When the pipettor module of a microplate reader is tilted 90 degrees for service, a cord stops it and holds it there. This post is the cord's anchor on the module.

It stands on the rear face of a 6 mm aluminium wall, at a 6.6 mm hole for an M6 screw. The cord ends in an eye 4 mm thick with a 6.2 mm bore. The eye's middle must be 47 mm behind the wall, in line with the fixed anchor, so that the cord pulls square to the post. The eye has to swing freely as the module tilts, and must not slip off. A fixed bulkhead stands 60 mm behind the wall.

Load: the tilted module needs 25 N at its handle, 459 mm from the hinge axis, or 11.5 N m. The cord passes 70 mm from that axis, so it pulls with about 165 N.

One per instrument, 150 a year.

The cord pulls sideways at the end of a 47 mm lever, so the foot decides the diameter. With a 16 mm foot the M6 screw sees about 165 N x 47 / 8 = 970 N; a 10 mm foot would raise that to 1550 N.

The post is round throughout and is turned from stainless 303 bar. Its body is 45 mm long, which puts the shoulder at the near side of the eye. From there a spigot, 6 mm across and 4.3 mm long, carries the eye with 0.2 mm of play in the bore and 0.3 mm endways. A screw head on the spigot's end can therefore be tightened without clamping the eye.

That screw is M4 in a hole 15 mm deep, so its thread runs on past the thin spigot into the body. The spigot itself bends at 165 N x 2 mm / 17 mm³ = 19 MPa, which is low for this steel. The foot has an M6 thread, also in a hole 15 mm deep.

CAD program (build123d, mm):

```python
"""Stay post. The stay's eye swings on its spigot."""

from build123d import *

CUT = Mode.SUBTRACT
X, Y, Z = (1, 0, 0), (0, 1, 0), (0, 0, 1)
PLATE_T = 6
WALL_Y = 180
REAR_Y = WALL_Y + PLATE_T
STAY_Y = 233
SPIGOT_D = 6
SPIGOT_L = 4.3


def sketch_plane(axis, at):
    return {X: Plane.YZ.offset(at), Y: Plane.XZ.offset(-at), Z: Plane.XY.offset(at)}[axis]


def rounds(axis, a, b, places, d, mode=Mode.ADD):
    """Extrudes a circle at each place."""
    with BuildSketch(sketch_plane(axis, a)) as face:
        with Locations(*places):
            Circle(d / 2)
    extrude(face.sketch, b - a, dir=axis, mode=mode)


def holes(axis, a, b, places, d):
    rounds(axis, a, b, places, d, CUT)


O = [(0, 0)]

length = STAY_Y - REAR_Y - 2
with BuildPart() as post:
    rounds(Z, 0, length, O, 16)
    rounds(Z, length, length + SPIGOT_L, O, SPIGOT_D)
    holes(Z, 0, 15, O, 6)
    holes(Z, length + SPIGOT_L - 15, length + SPIGOT_L, O, 4)

result = post.part
```
